A robot that works outdoors has a service window in one end wall of its electronics box, closed by a screwed plate. This part seals the joint.
- Window: 56 × 36 mm, corner radius 5 mm.
- Cover plate: 84 × 64 mm, corner radius 7 mm, on the same centre.
- Four screws at ±35 mm along and ±25 mm across from that centre, each in a metal spacer 6 mm in diameter.
- The spacers hold the plate 2 mm off the wall.
- Keep out dust and water jets (IP65), in sun and at up to 45 °C in the shade.
- It must not show past the plate or narrow the window.
- 300 a year.

The spacers fix the gap at 2 mm, so the seal only has to push back evenly on wall and plate. Closed-cell EPDM foam does that at low force, takes up no water and stands the sun. I start from 3 mm sheet, which the screws squeeze by a third.

The outside is 83 × 63 mm, half a millimetre inside the plate's edge all round. The inside follows the window, leaving a sealing band 13.5 mm wide. The four holes are 6 mm, to fit round the spacers. The outer corners have a 6.5 mm radius about the screw centres, so 3.5 mm of foam remains outside each hole, and about 9 mm lies between hole and window.

The shape is flat with plain cuts, so one steel-rule die makes it in a stroke.

The part in CadQuery (millimetres):

```python
"""Hatch gasket."""

import cadquery as cq

GASKET_T = 3
SPACER_D = {3: 6, 4: 7}  # spacers in the gaskets take the screws' load
HATCH_W = 84
HATCH_H = 64
HATCH_SCREWS = [(a * (HATCH_W / 2 - 7), b * (HATCH_H / 2 - 7)) for a in (1, -1) for b in (1, -1)]
WINDOW_W, WINDOW_H = 56, 36  # service opening behind the hatch

HATCH_GASKET = (HATCH_W - 1, HATCH_H - 1, 6.5), (WINDOW_W, WINDOW_H, 5)


def rounded_plate(w, h, r):
    """Plate of the gasket's thickness with rounded corners."""
    return cq.Workplane("XY").rect(w, h).extrude(GASKET_T).edges("|Z").fillet(r)


result = (
    rounded_plate(*HATCH_GASKET[0])
    .cut(rounded_plate(*HATCH_GASKET[1]))
    .cut(cq.Workplane("XY").pushPoints(HATCH_SCREWS).circle(SPACER_D[3] / 2).extrude(GASKET_T))
)
```
